A hose fitting for a portable vacuum pump kit, used in two places:

- On the pump it screws into a G1/4 port in cast iron, threaded 12 mm deep. The tester pushes the hose on for each job and pulls it off afterwards.
- At the hose's other end it stays in the hose under a 7 mm wide clip, and screws into a test bell's G1/4 female port.
- Hose: reinforced, bore 13 mm, outside 20 mm.
- Seal: a captive ring, 17 x 13.1 x 1.5 mm, lies on the port's face and must stay on the fitting when it is unscrewed.
- Air: up to 5 m³/h, at up to 0.5 bar below atmosphere.
- Load: someone may drag the pump by its hose, so allow 80 N sideways at the tip.
- Room: the shut case leaves 40 mm above the pump's port face.
- Surroundings: soap solution, 0 to 50 °C.
- Quantity: two per kit, 6,000 a year.

Both ends of the hose need a male G1/4 thread and a 13 mm tail, so one part serves both. It is turned from 17 mm hexagonal brass bar, which leaves the spanner flats ready made. C360 cuts cleanly, and nickel plating protects it from soap.

Four barbs, 13.8 mm across, stretch the 13 mm hose by 6%. The tip is 12 mm, so the hose starts easily. Vacuum helps on the pump: 0.05 N/mm² x 133 mm² presses the hose on with about 7 N.

The 8 mm bore passes 5 m³/h at 28 m/s, which costs about 5 mbar of velocity pressure.

A parallel thread doesn't seal, so the hexagon presses the ring. A plain 13.16 mm collar, 1 mm long, is a light press fit in the ring's 13.1 mm bore, so it centres the ring and keeps it. The shank reaches 10 mm into the port's 12 mm of thread.

The collar is shorter than the ring is thick, because it can't enter the port's thread, which is only 11.8 mm across inside. A 1.5 mm collar would land on the port's mouth first, the ring wouldn't be squeezed, and the joint could leak. At 1 mm, with the relief starting there, it leaves the ring 0.5 mm to give.

The weakest section is the thread relief, 11.2 mm across. A side pull of 80 N at 37 mm gives 3.0 N m / 100 mm³ = 30 MPa, well within brass.

The model, in CadQuery:

```python
"""Hose barb. The collar under the hexagon centres and keeps the sealing ring.

z = 0 is the hexagon's underside, 1.5 above the port's face; the tail points up.
"""

import math

import cadquery as cq

G14 = (13.16, 1.337, 11.8)
BARB_AF, BARB_HEX, BARB_L, BARB_THREAD, BARB_BORE, BARB_RING, BARB_RELIEF = 17, 6, 27, 11.5, 8, 1.5, 2.5
BARB_COLLAR = 1  # shorter than the ring is thick, so that the hexagon squeezes the ring before the collar meets the port
HOSE_BORE = 13


def barb_tail():
    """(radius, z) from the tip down to the hexagon: four barbs."""
    tip, r = BARB_HEX + BARB_L, HOSE_BORE / 2
    points = [(r - 0.5, tip)]
    for z in (tip - 6 * n for n in range(1, 5)):
        points += [(r + 0.4, z + 1.6), (r + 0.4, z + 1.2), (r - 0.3, z)]
    return points + [(r - 0.3, BARB_HEX)]


r, flat = G14[0] / 2, BARB_AF / 2
profile = [
    (BARB_BORE / 2, BARB_HEX + BARB_L), *barb_tail(), (flat, BARB_HEX), (flat + 1.5, BARB_HEX - 0.9), (flat + 1.5, 0),
    (r, 0), (r, -BARB_COLLAR), (r - 1, -BARB_COLLAR), (r - 1, -BARB_RING - BARB_RELIEF), (r, -BARB_RING - BARB_RELIEF),
    (r, 1 - BARB_THREAD), (r - 1, -BARB_THREAD), (BARB_BORE / 2, -BARB_THREAD),
]
hexagon = cq.Workplane("XY").polygon(6, BARB_AF / math.cos(math.pi / 6)).extrude(2 * BARB_L, both=True)

result = (
    cq.Workplane("XZ")
    .polyline(profile)
    .close()
    .revolve(360, (0, 0, 0), (0, 1, 0))
    .intersect(hexagon)
)
```
